Two fixed wheels, each 150 mm in diameter and 40 wide with a bonded polyurethane tread, carry the middle of a warehouse robot; this is their hub. Measured from the wheel's mid-plane, two sealed 6005 bearings (25 × 47 × 12 mm) sit with their outer faces at ±20 mm, and a 32 mm spacer tube runs between them. A fixed M12 Hall sensor faces one side of the wheel at a radius of 40 mm, 1 mm away, and must read the wheel's speed from this part, down to a 0.3 m/s creep. Each wheel carries about 2 kN, and 4 kN when the other lifts in a bend. Floors are wet, near 2 °C. Output is 180 hubs a year.

Everything here is round about one axis, so the hub is turned from C45 bar. Each side has a bearing seat 12 mm deep and 46.98 mm across, 0.02 mm under the bearing's size for a press fit. A 41 mm bore between the seats leaves a 16 mm wide shoulder that sets the bearings' distance and clears the spacer tube.

The outside is 110 mm, which leaves a tread 20 mm thick.

For the sensor, twelve 10 mm holes go right through on an 80 mm circle. One turn is 471 mm of travel, so at 0.3 m/s the sensor still sees nearly eight holes a second. The holes leave 10 mm of steel to the rim, over 11 mm to the bearing seats and over 10 mm between neighbours, so the 4 kN still has a solid path. No separate pulse ring is needed. The steel is blackened.

The model, in build123d:

```python
"""Load hub."""

from build123d import *

SIDES = (1, -1)
LOAD_HUB_D = 110
LOAD_W = 40
B6005 = (25, 47, 12)
PULSE_PCD = 80
PULSE_HOLES = 12
PULSE_D = 10


def outline(points, mode=Mode.ADD):
    """In the open sketch: a polygon through these points, listed either way round."""
    area = sum(a[0] * b[1] - b[0] * a[1] for a, b in zip(points, [*points[1:], points[0]]))
    return Polygon(*(points if area > 0 else points[::-1]), align=None, mode=mode)


def turned(profile, mode=Mode.ADD):
    """In the open part: the outline of (diameter, z) points, revolved about z."""
    with BuildSketch(Plane.XZ) as section:
        outline([(d / 2, z) for d, z in profile])
    revolve(section.sketch, Axis.Z, mode=mode)


LOAD_HUB = [(d, side * z) for side in SIDES for d, z in [(41, LOAD_W / 2 - B6005[2]), (B6005[1] - 0.02, LOAD_W / 2 - B6005[2]), (B6005[1] - 0.02, LOAD_W / 2 - 0.5), (B6005[1] + 1, LOAD_W / 2), (LOAD_HUB_D - 2, LOAD_W / 2), (LOAD_HUB_D, LOAD_W / 2 - 1)][::side]]

with BuildPart() as part:
    turned(LOAD_HUB)
    with PolarLocations(PULSE_PCD / 2, PULSE_HOLES):
        Hole(PULSE_D / 2)

result = part.part
```
